No metal may join the welding torch to the robot, even if the torch's own insulation fails. Design the piece between them, 400 a year. Zero is the robot's flange face, distances go toward the torch, in mm.

The flange is 65 across with a 40 mm bore. It has four M4 threads on a 54 circle at 0, 90, 180 and 270°, and two 4 mm steel pins at 45 and 135° that stand 4 proud. The torch body, 66 across, starts at 8. It has a 42 mm bore, and two 4 mm pins at 225 and 315° that stand 4 proud toward the flange.

In that bore, from 10 on, sits a ball bearing, 30 × 42 × 7; its outer ring measures 35.6 inside. A 27 mm sleeve turns in the middle. The torch screws come in insulating bushes of 6 mm that reach down to 5. Side load is 300 N.

Acetal insulates, is stiff enough to locate a torch, and turns and reams cleanly. The part is turned from tube, then drilled and reamed from both sides.

It is an 8 mm disc, 66 mm across. Each pair of pins enters only its own side, in holes 5 mm deep, and stops 4 mm short of the metal opposite. The pins of each pair stand 90° apart, not opposite each other, so the torch fits one way only. If the flange's two pins took the whole 300 N, they would not share it evenly, as both stand on one side of the centre. From the worst direction one would carry 0.81 of it, 243 N, and the acetal would bear 243 / (4 × 4) = 15 MPa. It yields at about 60.

Four 6.2 mm holes go right through for the screws in their bushes.

A 39.9 mm spigot, 2 mm long, centres the disc in the flange. On the other side a 41.9 mm spigot, also 2 mm, centres the torch body and backs the bearing. The bore is 36.5 mm, so this spigot touches only the bearing's outer ring, and the sleeve turns free.

The part in build123d (millimetres):

```python
"""Flange insulator. The robot's flange face, the brief's zero, lies at z = 100; z goes toward the torch."""

import math
from typing import NamedTuple
from build123d import *

FLANGE_X = 100
LEAD_IN = 0.5
GRIP = 0.02  # interference of a press fit
PITCH = {3: 0.5, 4: 0.7, 5: 0.8, 6: 1, 8: 1.25, 10: 1.5, 12: 1.75, 16: 2}
CLEARANCE = {3: 3.4, 4: 4.5, 5: 5.5, 6: 6.6, 8: 9, 10: 11, 12: 13.5, 16: 18}
COUNTERBORE = {3: 6, 4: 7.6, 5: 9.5, 6: 11, 8: 14.5, 10: 17.5, 12: 20, 16: 30}
ON_BASE = (Align.CENTER, Align.CENTER, Align.MIN)
AZ = Plane.XY


def polar(radius, angle):
    return radius * math.cos(math.radians(angle)), radius * math.sin(math.radians(angle))


def circle(pcd, count, start=0.0, without=()):
    return [polar(pcd / 2, start + 360 * k / count) for k in range(count) if k not in without]


def corners(width, height, x=0, y=0):
    return [(x + i * width / 2, y + j * height / 2) for i, j in ((1, 1), (-1, 1), (-1, -1), (1, -1))]


class Cut(NamedTuple):
    """A feature cut along the z of its frame, from top to bottom.
    kind: face, pocket, seat, drill, sink, ream, tap, slot (from one point to the other) or groove (from cored out to d)."""
    name: str
    kind: str
    frame: Plane
    points: list
    d: float | tuple  # a face or pocket may be (width, height, corner radius)
    top: float
    bottom: float
    cored: float = 0  # the hole that is there before it
    pitch: float = 0
    through: bool = False

    @property
    def way(self):
        return 1 if self.top > self.bottom else -1

    @property
    def lead(self):
        return self.pitch or PITCH[self.d]

    @property
    def tap_drill(self):
        return round(self.d - self.lead + 0.01, 1)

    @property
    def drilled_to(self):
        return self.bottom - self.way * 3 * self.lead


def rods(frame, points, d, z0, z1, mode=Mode.ADD):
    with Locations(frame.offset((z0 + z1) / 2)), Locations(*points):
        Cylinder(d / 2, abs(z1 - z0), mode=mode)


def cones(frame, points, d0, z0, d1, z1, mode=Mode.ADD):
    (z0, d0), (z1, d1) = sorted([(z0, d0), (z1, d1)])
    with Locations(frame.offset(z0)), Locations(*points):
        Cone(d0 / 2, d1 / 2, z1 - z0, align=ON_BASE, mode=mode)


def machine(cuts):
    """Cuts the features into the part that is being built."""
    for cut in cuts:
        if isinstance(cut.d, tuple):
            prism(outline(corners(*cut.d[:2], *cut.points[0]), *cut.d[2:]), cut.frame, cut.bottom, cut.top, mode=Mode.SUBTRACT)
            continue
        if cut.kind in ("slot", "groove"):
            prism(obround(*cut.points, cut.d) if cut.kind == "slot" else annulus(cut.cored, cut.d), cut.frame, cut.bottom, cut.top, mode=Mode.SUBTRACT)
            continue
        rods(cut.frame, cut.points, cut.d, cut.top, cut.bottom, Mode.SUBTRACT)
        if cut.kind == "seat":
            cones(cut.frame, cut.points, cut.d + 2 * LEAD_IN, cut.top, cut.d - 2 * LEAD_IN, cut.top - 2 * cut.way * LEAD_IN, Mode.SUBTRACT)
        if cut.kind == "tap" and not cut.through:
            rods(cut.frame, cut.points, cut.tap_drill, cut.bottom, cut.drilled_to, Mode.SUBTRACT)


def thread(male, d, pitch, start, end):
    return {"male": male, "d": d, "pitch": pitch, "from": tuple(start), "to": tuple(end)}


def stand(frame, points, z, way=1):
    """Places on a face of a frame, with z up (1) or down (-1) its axis."""
    return [frame.location * Pos(*p, z) * Rot(0 if way > 0 else 180, 0, 0) for p in points]


class Bolts(NamedTuple):
    """Socket screws whose heads bear at seat and whose threads begin at joint; dowel: (diameter, length, point)."""
    size: int
    length: int
    points: list
    seat: float
    joint: float
    dowel: tuple = ()

    @property
    def way(self):
        return 1 if self.seat > self.joint else -1

    def pin_hole(self, frame, way):
        if not self.dowel:
            return []
        d, length, point = self.dowel
        return [Cut("dowel hole", "ream", frame, [point], d, self.joint, self.joint + way * (length / 2 + 1))]

    def clear(self, frame=AZ, sunk=0.0):
        heads = [Cut(f"M{self.size} head seats", "sink", frame, self.points, COUNTERBORE[self.size], self.seat + self.way * sunk, self.seat)] if sunk else []
        return [*heads, Cut(f"M{self.size} clearance holes", "drill", frame, self.points, CLEARANCE[self.size], self.seat, self.joint, through=True),
                *self.pin_hole(frame, self.way)]

    def tapped(self, frame=AZ, through=0.0):
        bottom = self.joint - self.way * through if through else self.seat - self.way * (self.length + 2 * PITCH[self.size])
        return [Cut(f"M{self.size} threads", "tap", frame, self.points, self.size, self.joint, bottom, through=bool(through)), *self.pin_hole(frame, -self.way)]

    def places(self, frame=AZ):
        return stand(frame, self.points, self.seat, self.way)

    def pin_place(self, frame=AZ):
        return stand(frame, [self.dowel[2]], self.joint - self.dowel[1] / 2)

    def clocking(self, about=(0, 0)):
        """Its dowel, paired with the pilot or the round dowel about which it clocks the piece."""
        d, length, point = self.dowel
        return Pins(d, length, [about, point], self.joint - length / 2)


class Pins(NamedTuple):
    """A pair of dowels that reach from start up their frame's axis."""
    d: int
    length: int
    points: list
    start: float

    def holes(self, top, bottom, frame=AZ, through=False):
        return Cut("dowel holes", "ream", frame, self.points, self.d, top, bottom, through=through)

    @property
    def first(self):
        return self._replace(points=self.points[:1])


def steps(z, *sizes):
    """A contour of (radius, z) from z on: each size is (diameter, end), or (diameter, end, diameter at the end) for a cone."""
    points = []
    for d, end, *taper in sizes:
        points += [(d / 2, z), ((taper[0] if taper else d) / 2, end)]
        z = end
    return [p for k, p in enumerate(points) if not k or p != points[k - 1]]


def chamfered(contour, out, size):
    """The contour with its proud square corners broken; out is 1 outside and -1 in a bore."""
    ends = [(contour[0][0] - out * 9, contour[0][1]), *contour, (contour[-1][0] - out * 9, contour[-1][1])]
    points = []
    for (r0, z0), (r, z), (r1, z1) in zip(ends, ends[1:], ends[2:]):
        if z0 == z and r1 == r and out * (r - r0) > size:
            points += [(r - out * size, z), (r, z + size)]
        elif z1 == z and r0 == r and out * (r - r1) > size:
            points += [(r, z - size), (r - out * size, z)]
        else:
            points.append((r, z))
    return points


class Round(NamedTuple):
    """A turned shape about z. grooves: (root diameter, from, to) outside; screws: (male, diameter, pitch, from, to)."""
    outside: list
    inside: list = ()
    edge: float = LEAD_IN
    grooves: list = ()
    screws: list = ()
    drilled: bool = False

    @property
    def skin(self):
        return chamfered(self.outside, 1, self.edge)

    @property
    def bore(self):
        return chamfered(self.inside, -1, self.edge) if self.inside and not self.drilled else list(self.inside)

    @property
    def threads(self):
        return [thread(male, d, pitch, (0, 0, a), (0, 0, b)) for male, d, pitch, a, b in self.screws]


def spin(points, frame=AZ, mode=Mode.ADD, rounds=()):
    """Revolves a half section of (radius, z) about the frame's axis; rounds: (corner, radius)."""
    with BuildSketch() as half:
        with BuildLine():
            Polyline(*points, close=True)
        make_face()
        for k, radius in rounds:
            fillet(half.vertices().sort_by_distance((*points[k], 0))[0], radius)
    revolve((frame.location * Rot(90, 0, 0) * half.sketch).faces(), Axis(frame.origin, frame.z_dir), mode=mode)


def turn(shape):
    skin = shape.skin
    spin(skin + (shape.bore[::-1] or [(0, skin[-1][1]), (0, skin[0][1])]))
    for d, a, b in shape.grooves:
        rim = max(r for r, z in skin) + 1
        spin([(d / 2, a), (rim, a), (rim, b), (d / 2, b)], mode=Mode.SUBTRACT)


def prism(sketch, frame, z0, z1, taper=0.0, mode=Mode.ADD):
    """Extrudes a sketch along the frame's axis from z0 to z1."""
    face = frame.offset(z0).location * sketch.face()
    way = frame.z_dir * math.copysign(1, z1 - z0)
    extrude(face if face.normal_at().dot(way) > 0 else -face, abs(z1 - z0), taper=taper, mode=mode)


def outline(points, radius=0.0):
    with BuildSketch() as flat:
        with BuildLine():
            Polyline(*points, close=True)
        make_face()
        if radius:
            fillet(flat.vertices(), radius)
    return flat.sketch


def obround(a, b, width):
    with BuildSketch() as flat:
        SlotCenterPoint(((a[0] + b[0]) / 2, (a[1] + b[1]) / 2), b, width)
    return flat.sketch


def annulus(bore, d):
    with BuildSketch() as flat:
        Circle(d / 2)
        Circle(bore / 2, mode=Mode.SUBTRACT)
    return flat.sketch


class Ring(NamedTuple):
    """A bearing, a shaft seal or a lock nut."""
    bore: float
    d: float
    width: float

    @property
    def seat(self):
        return self.d - GRIP / 2  # M6

    @property
    def journal(self):
        return self.bore + GRIP / 2  # k5 to m5


PASSAGE = 40
TOOL_PCD = 54
TOOL_SCREWS = Bolts(4, 30, circle(TOOL_PCD, 4), FLANGE_X + 22, FLANGE_X)
TOOL_PINS = Pins(4, 10, circle(TOOL_PCD, 4, 45)[:2], FLANGE_X - 6)  # the tool fits one way only
TORCH_D = 66
BODY_X = 108
SWIVEL_BEARING, SWIVEL_X = Ring(30, 42, 7), BODY_X + 2
INSULATOR = Round(steps(FLANGE_X - 2, (PASSAGE - 0.1, FLANGE_X), (TORCH_D, BODY_X), (SWIVEL_BEARING.d - 0.1, SWIVEL_X)), steps(FLANGE_X - 2, (36.5, SWIVEL_X)), edge=0.3)
BUSH_SEAT, BODY_PINS = TOOL_SCREWS.seat - 2, TOOL_PINS._replace(points=circle(TOOL_PCD, 4, 45)[2:], start=BODY_X - 4)
BUSH_HOLES = Cut("bush holes", "drill", AZ, TOOL_SCREWS.points, 6.2, BUSH_SEAT, BODY_X, through=True)
INSULATOR_CUTS = [BUSH_HOLES._replace(top=FLANGE_X), TOOL_PINS.holes(FLANGE_X, FLANGE_X + 5), BODY_PINS.holes(BODY_X, BODY_X - 5)]

with BuildPart() as insulator:
    turn(INSULATOR)
    machine(INSULATOR_CUTS)

result = insulator.part
```
